At the foot of each leg of a drone's landing gear, a strut meets a skid at right angles, and this fitting joins them. Both are carbon tubes of 20 mm outside; the skid runs straight through, and the strut's end, with a 0.5 mm chamfer, stands 12.1 mm from the skid's axis, both being bonded. Landing sends 340 N up from the skid at 16° to the strut, through a rubber foot that sits up to 107 mm along the skid from the strut, on wet grass and gravel and down to −20 °C, and the yearly need is 1,200.

At 1,200 a year a mould pays, and glass-filled nylon takes knocks on gravel. The shape is two crossing sleeves, formed by three side cores: one for the strut and one from each end of the skid's bore. Every bore has 0.5° of draft. The skid's bore is therefore tightest in its middle, at 20.2 mm, which leaves 0.1 mm all round for adhesive.

The skid sleeve is 24.2 mm outside and 28 mm long. The strut's core stops at its outer surface, so the strut stands on the sleeve's crown. Its flat end touches that round only at two narrow spots, so the glue carries the landing load: 340 × cos 16° = 327 N over about 1,700 mm² of socket is 0.2 MPa. The crown is the stop behind it.

The socket reaches 39 mm from the skid's axis and holds 27 mm of strut. The sideways part of the load, 340 × sin 16° = 94 N, is small for that length. The foot's distance along the skid weighs more: 340 N × 107 mm = 36 N m. Even if the strut took all of it and the skid's middle none, the socket's root, with a section modulus of 598 mm³, would see 61 MPa, against some 110 MPa for moist nylon 6 with 30% glass. That margin of 1.8 must also cover the notch effect left at the fillet. The strut's glue has to pass the same moment: by shear alone, 36 N m / (π × 10² mm² × 27 mm) is about 4 MPa, some twenty times the 0.2 MPa from the thrust. Nylon is hard to bond and takes up water, so glued samples, soaked and then bent with 36 N m at −20 °C, must still show that the adhesive holds. Walls are about 1.5 to 2 mm throughout, so the part cools evenly. A 0.8 mm fillet where the sleeves meet, inside and out, avoids a notch, and the strut's chamfer clears the inner one but for about 0.02 mm, by which the strut stands higher without harm.

CAD program (CadQuery, mm):

```python
"""Tee."""

import math
import cadquery as cq

GLUE_GAP = 0.2
LEG_D = 20
TEE_H, TEE_L, TEE_D, SLEEVE_D = 39, 28, 23.6, 24.2
TEE_FILLET = 0.8  # where socket and sleeve meet, inside and out; the strut's chamfer clears it to within 0.03 mm


def tan(degrees):
    return math.tan(math.radians(degrees))


def sleeve():
    return cq.Workplane("XZ").cylinder(TEE_L, SLEEVE_D / 2)


def tee_cores():
    """The drafted bores for the skid, from both ends, and for the strut."""
    r = (LEG_D + GLUE_GAP) / 2
    cone = cq.Solid.makeCone(
        r - 10 * tan(0.5), r + (TEE_H - 2) * tan(0.5), TEE_H + 8, pnt=cq.Vector(0, 0, 2)
    )
    strut = (
        cq.Workplane(obj=cone)
        .cut(sleeve())
        .edges("not (%LINE or %CIRCLE)")
        .fillet(TEE_FILLET)
    )
    end = TEE_L / 2 + 10
    end_r = r + end * tan(0.5)
    skid = (
        cq.Workplane("XY")
        .polyline([(0, -end), (end_r, -end), (r, 0), (end_r, end), (0, end)])
        .close()
        .revolve(360, (0, 0, 0), (0, 1, 0))
    )
    return skid, strut


def tee_form():
    socket = cq.Workplane("XY").circle(TEE_D / 2).extrude(TEE_H)
    return (
        sleeve()
        .union(socket)
        .edges("not (%LINE or %CIRCLE)")
        .fillet(TEE_FILLET)
    )


skid, strut = tee_cores()
result = tee_form().cut(skid).cut(strut)
```
